- Backs up a 1.5 mm cabinet wall where a tilting cooking head has its bearing and its gear drive, and stops the head at both ends of its travel.
- Datum: tilt axis; x forward, y up; the plate lies on the wall's inner side.
- Bearing housing: a 70 mm pilot comes through the wall. Four M6 screws on a 43 mm radius, at 45° to the axes, clamp housing, wall and plate.
- Three pillars carry the motor: 10 mm spigots, 3.5 mm long, at (0, 86), (0, -86) and (112, -76), each pulled down by an M6 screw through the wall.
- Stop: a hardened 10 mm pin on a 56 mm radius turns with the head. Its tip, with a 1 mm chamfer, runs 1 mm off the wall. It must be stopped at -54° and +49°, measured from x.
- Worst load: the drive stalls at 130 N·m against a stop.
- 600 needed each year.

A stalled drive pushes the pin with 130 / 0.056 = 2.3 kN. In a plate of 4 mm stainless 304 the pin bears on 2 mm, clear of its chamfer: 2,320 / (10 × 2) = 116 MPa. So the plate can be the stop itself and no separate blocks are needed.

The stop is an arc slot, 11 mm wide, that gives the pin 0.5 mm on each side. Its ends are placed so that the pin touches at exactly -54° and +49°. At least 12 mm of plate remains outside it.

The outline is a lopsided polygon that reaches only to the three pillars. Their holes are drilled and reamed to 10 mm in a jig, because they set the gears' distance. The rest is laser-cut: a 70.3 mm hole for the pilot and 6.6 mm holes for the housing's screws. The plate is screwed, not welded, so it stays flat.

CAD program (FreeCAD, mm):

```python
"""Drive plate."""

import math

import FreeCAD as App
import Part
from FreeCAD import Vector

HEAVY = 4
PLAY = 0.3  # of a pilot in a laser-cut hole
CLEAR = {3: 3.4, 4: 4.5, 5: 5.5, 6: 6.6, 8: 9}  # clearance holes by thread
TILT = 21
LOAD_TILT, SERVE_TILT, OVERRUN = 45, -50, 4  # the range, and how far beyond it the hard stops lie
TILT_RANGE = (SERVE_TILT - TILT, LOAD_TILT - TILT)
TILT_PILOT = 70
TILT_BOLT_R = 43
PIN_ANGLE = TILT
PIN_D = 10
PIN_R = 56
PILLAR_SPIGOT = 10
PILLARS = [(0, -86), (0, 86), (112, -76)]  # each has a round hole here for its spigot
DRIVE_PLATE = [(-50, -28), (-12, -98), (124, -88), (124, -62), (72, 30), (12, 98), (-12, 98), (-50, 28)]


def polar(radius, angle):
    return Vector(radius * math.cos(math.radians(angle)), radius * math.sin(math.radians(angle)), 0)


def stop_angle(end):
    """Where the stop pin stands at the hard stop beyond serving (0) or loading (1)."""
    return PIN_ANGLE + TILT_RANGE[end] + (OVERRUN if end else -OVERRUN)


TILT_BOLTS = [polar(TILT_BOLT_R, angle) for angle in range(45, 360, 90)]


def rounded(points, radius, height):
    corners = [Vector(x, y, 0) for x, y in points]
    outline = Part.makePolygon(corners + corners[:1])
    solid = Part.Face(outline).extrude(Vector(0, 0, height))
    upright = [e for e in solid.Edges if e.BoundBox.ZLength > height / 2]
    return solid.makeFillet(radius, upright)


def arc_slot(radius, start, end, width, height):
    middle = (start + end) / 2
    inner, outer = radius - width / 2, radius + width / 2
    arcs = [
        Part.Arc(polar(outer, start), polar(outer, middle), polar(outer, end)),
        Part.Arc(polar(outer, end), polar(radius, end) + polar(width / 2, end + 90), polar(inner, end)),
        Part.Arc(polar(inner, end), polar(inner, middle), polar(inner, start)),
        Part.Arc(polar(inner, start), polar(radius, start) + polar(width / 2, start - 90), polar(outer, start)),
    ]
    outline = Part.Wire([arc.toShape() for arc in arcs])
    return Part.Face(outline).extrude(Vector(0, 0, height))


width = PIN_D + 1
short = math.degrees((width - PIN_D) / 2 / PIN_R)
plate = rounded(DRIVE_PLATE, 10, HEAVY)
cuts = [
    Part.makeCylinder((TILT_PILOT + PLAY) / 2, HEAVY),
    arc_slot(PIN_R, stop_angle(0) + short, stop_angle(1) - short, width, HEAVY),  # its ends are the hard stops
]
cuts += [Part.makeCylinder(CLEAR[6] / 2, HEAVY, point) for point in TILT_BOLTS]
cuts += [Part.makeCylinder(PILLAR_SPIGOT / 2, HEAVY, Vector(x, y, 0)) for x, y in PILLARS]

result = plate.cut(cuts)
Part.show(result)
```
